- Keeps cables off a fast hollow shaft inside a robot's forearm joint.
- Datum: the gear's output face, which turns with the forearm at up to 67 rpm. It has a Ø46 bore and three M4 threads on Ø56.
- From 3 behind it the shaft, bored Ø36, turns at up to 3,300 rpm.
- The far end of the joint is a fixed plate bored Ø34.2, its outer face 183 behind the datum.
- Inside run one 18 mm torch cable and two of 7 mm. They twist with the forearm and must not chafe at either end.
- No moulds: only 120 a year.

Cables that rub on a shaft at 3,300 rpm are soon cut through, so a sleeve fixed to the slow forearm side runs the whole length of the joint. The cables then see only the forearm's own turn.

Outside it is 33.5 mm, which leaves 1.25 mm to the shaft all round. The fixed plate guides the far end with 0.35 mm on the radius, so a tube 189 mm long can't whip into the shaft. A 2 mm wall leaves 29.5 mm inside, where the 18 and 7 mm cables lie above each other with 4.5 mm to spare.

PA12 slides well, and powder printing makes flange and tube in one without a mould. The Ø68 flange takes three M4 screws and has a short spigot for the gear's bore. The mouths are rounded, 3.5 mm in front and 1.4 mm at the rear, which stands 2 mm out of the plate.

CAD program (build123d, mm):

```python
"""J4 cable liner. From the gear's output back through wave generator and gear shaft into the motor plate; both mouths are rounded."""

import math
from build123d import *

X = Vector(1, 0, 0)
Y = Vector(0, 1, 0)
CUT = Mode.SUBTRACT


def seat(way, x=0, y=0, z=0):
    """A place on a face: its z points out of the face."""
    return Plane((x, y, z), x_dir=Y if abs(way.X) == 1 else X, z_dir=way).location


def ring(on, circle, count, first=0):
    return [on * Rot(0, 0, first + 360 * k / count) * Pos(circle / 2, 0) for k in range(count)]


CLEAR = {3: 3.4, 4: 4.5, 5: 5.5, 6: 6.6, 8: 9, 10: 11, 12: 13.5, 16: 17.5}  # ISO 273, medium
J4_BACK = 85
J4_PLATE_T = 12
J4_OUTPUT_FACE = 256
J4_WAVE_D = 45
J4_LINER = (33.5, 29.5)
J4_LINER_FLANGE = (68, 4)
J4_LINER_SCREWS = ring(seat(X, J4_OUTPUT_FACE), 56, 3, 90)


def outline(points, plane=Plane.XY):
    """A face through corners (x, y) or (x, y, radius)."""
    ends, corner = [], [Vector(p[0], p[1]) for p in points]
    for k, p in enumerate(points):
        here, radius = corner[k], p[2] if len(p) > 2 else 0
        back, on = (corner[k - 1] - here).normalized(), (corner[(k + 1) % len(corner)] - here).normalized()
        if radius:
            half = math.radians(back.get_angle(on)) / 2
            run, rise = radius / math.tan(half), radius / math.sin(half) - radius
            ends.append((here + back * run, here + (back + on).normalized() * rise, here + on * run))
        else:
            ends.append((here,))
    edges = []
    for this, following in zip(ends, ends[1:] + ends[:1]):
        if len(this) == 3:
            edges.append(Edge.make_three_point_arc(*this))
        if (following[0] - this[-1]).length > 1e-6:
            edges.append(Edge.make_line(this[-1], following[0]))
    face = Face(Wire(edges))
    return plane * (face if face.normal_at().Z > 0 else -face)


def turn(profile, on=Location(), mode=Mode.ADD):
    """Revolves a profile of (diameter, z) or (diameter, z, radius) about the z of a place."""
    revolve(on * outline([(p[0] / 2, *p[1:]) for p in profile], Plane.XZ), Plane(on).location.z_axis, mode=mode)


def stepped(start, *steps):
    """The profile of a shaft that begins at z = start: each step is (diameter, z of its end)."""
    points = [(0, start)]
    for d, end in steps:
        points += [(d, points[-1][1]), (d, end)]
    return points + [(0, points[-1][1])]


def bore(places, d, depth, above=0, lead=0):
    """Plain holes that go in from faces, with a lead-in where something is fitted."""
    profile = [(0, -depth), (d, -depth), (d, -lead), (d + 2 * lead, 0), (d + 2 * lead, above + 0.1), (0, above + 0.1)] if lead else stepped(-depth, (d, above))
    with Locations(*places):
        add(Solid.revolve(outline([(p[0] / 2, p[1]) for p in profile], Plane.XZ), 360, Axis.Z), mode=CUT)


(outside, inside), (flange, thick), end = J4_LINER, J4_LINER_FLANGE, J4_BACK - J4_PLATE_T - J4_OUTPUT_FACE - 2
with BuildPart() as liner:
    turn([(inside, end, 1.4), (outside, end, 0.5), (outside, -2), (J4_WAVE_D + 0.6, -2), (J4_WAVE_D + 0.6, 0), (flange, 0), (flange, thick), (inside, thick, 3.5)])
    bore([seat(X, J4_OUTPUT_FACE).inverse() * p for p in J4_LINER_SCREWS], CLEAR[4], 0, thick)

result = liner.part
```
